Design the worm for a sealed, greased drive that turns a boat's sail or rudder and must hold it with the motor off. Measure everything along the worm's axis from the middle of the mesh; plus is towards the motor.

- Wheel: bronze, throated, 40 teeth, module 1.5, pressure angle 20°, cut for a single-start right-hand worm of 18 mm pitch diameter.
- Far bearing: 12 mm bore, from -38 to -30, already in the case when the worm goes in from the motor's side.
- Near bearing: 15 mm bore, 28 mm outside, from 35.8 to 42.8. Either bearing can take thrust outwards, away from the mesh.
- Motor: 8 mm shaft with a flat, its tip at 26. It must come off while the worm stays in; a key reaches in from the side at 32.
- Load: 1.5 N m at 200 rpm; the wheel can push back with 22 N m.

Two per boat, 200 a year.

At the wheel's 30 mm pitch radius, 22 N m is 733 N of thrust along the worm. Towards the motor, a 19 mm shoulder passes it to the near bearing, whose 15 mm journal is a press fit; the other way, a 14 mm shoulder passes it to the far one. The far journal is ground just under 12 mm and slides into its bearing by hand.

The wheel fixes the thread. Its lead of 4.71 mm on 18 mm gives an angle of 4.8°, which locks once friction passes about 0.08. The thread is 26 mm long at full height and 21 mm across, so it passes the near bearing's seat.

An 18 mm deep bore takes the motor's shaft. An M4 set screw at 32 bears on the flat, through a wall of 5.5 mm.

The steel is 42CrMo4, turned and then hardened, because a sliding worm must be harder than its bronze wheel. The journals are ground afterwards and the flanks polished, which cuts friction and wear.

The model, in CadQuery:

```python
"""Worm."""

import math
import cadquery as cq

JOURNAL = 0.01
MODULE = 1.5
WORM_D = 18
PRESSURE = 20
LEAD = math.pi * MODULE
WORM_BEARING = (15, 28, 7)
TIP_BEARING = (12, 28, 8)
WORM_FAR = -38
WORM_NEAR = 35.8
THREAD_L = 30
GROOVE_FLOOR = 1.1
SET_SCREW_Z = 32
WORM_BORE_DEPTH = 18
MOTOR_SHAFT = 8  # shaft diameter


def half_section(points):
    """The outline of a turned piece through (diameter, z); a third number chamfers that corner."""
    out = []
    for before, here, after in zip(points[-1:] + points[:-1], points, points[1:] + points[:1]):
        corner = cq.Vector(here[0] / 2, here[1])
        if len(here) == 2:
            out.append(corner)
        else:
            out += [corner + (cq.Vector(p[0] / 2, p[1]) - corner).normalized() * here[2] for p in (before, after)]
    return [(p.x, p.y) for p in out]


def turned(points):
    return cq.Workplane("XZ").polyline(half_section(points)).close().revolve(360, (0, 0), (0, 1))


TIP_JOURNAL, WORM_JOURNAL = TIP_BEARING[0] - JOURNAL, WORM_BEARING[0] + JOURNAL  # the tip is ground to g6, and slides into its bearing by hand
WORM = [(0, WORM_FAR), (TIP_JOURNAL, WORM_FAR, 0.4), (TIP_JOURNAL, WORM_FAR + TIP_BEARING[2]), (14, WORM_FAR + TIP_BEARING[2]), (14, -THREAD_L / 2 - 2),
        (WORM_D + 2 * MODULE, -THREAD_L / 2 + 2), (WORM_D + 2 * MODULE, THREAD_L / 2 - 2), (14, THREAD_L / 2 + 2), (14, 25), (19, 28), (19, WORM_NEAR), (WORM_JOURNAL, WORM_NEAR),
        (WORM_JOURNAL, WORM_NEAR + WORM_BEARING[2], 0.4), (MOTOR_SHAFT, WORM_NEAR + WORM_BEARING[2], 0.3), (MOTOR_SHAFT, WORM_NEAR + WORM_BEARING[2] - WORM_BORE_DEPTH),
        (0, WORM_NEAR + WORM_BEARING[2] - WORM_BORE_DEPTH)]
WORM_ROOT = WORM_D - 2.5 * MODULE

start, top = -4.5 * LEAD, WORM_D / 2 + MODULE + 0.2
mouth = GROOVE_FLOOR / 2 + (top - WORM_ROOT / 2) * math.tan(math.radians(PRESSURE))
helix = cq.Wire.makeHelix(LEAD, LEAD, WORM_D / 2, center=cq.Vector(0, 0, start))
one_turn = (
    cq.Workplane("XZ")
    .polyline([(WORM_ROOT / 2, start - GROOVE_FLOOR / 2), (top, start - mouth), (top, start + mouth), (WORM_ROOT / 2, start + GROOVE_FLOOR / 2)])
    .close()
    .sweep(helix, isFrenet=True)
)

worm = turned(WORM)
for k in range(9):
    worm = worm.cut(one_turn.translate((0, 0, k * LEAD)))
set_screw = cq.Workplane("YZ").center(0, SET_SCREW_Z).circle(2).extrude(WORM_D)
worm = worm.cut(set_screw)  # M4 set screw on the motor shaft's flat

result = worm
```
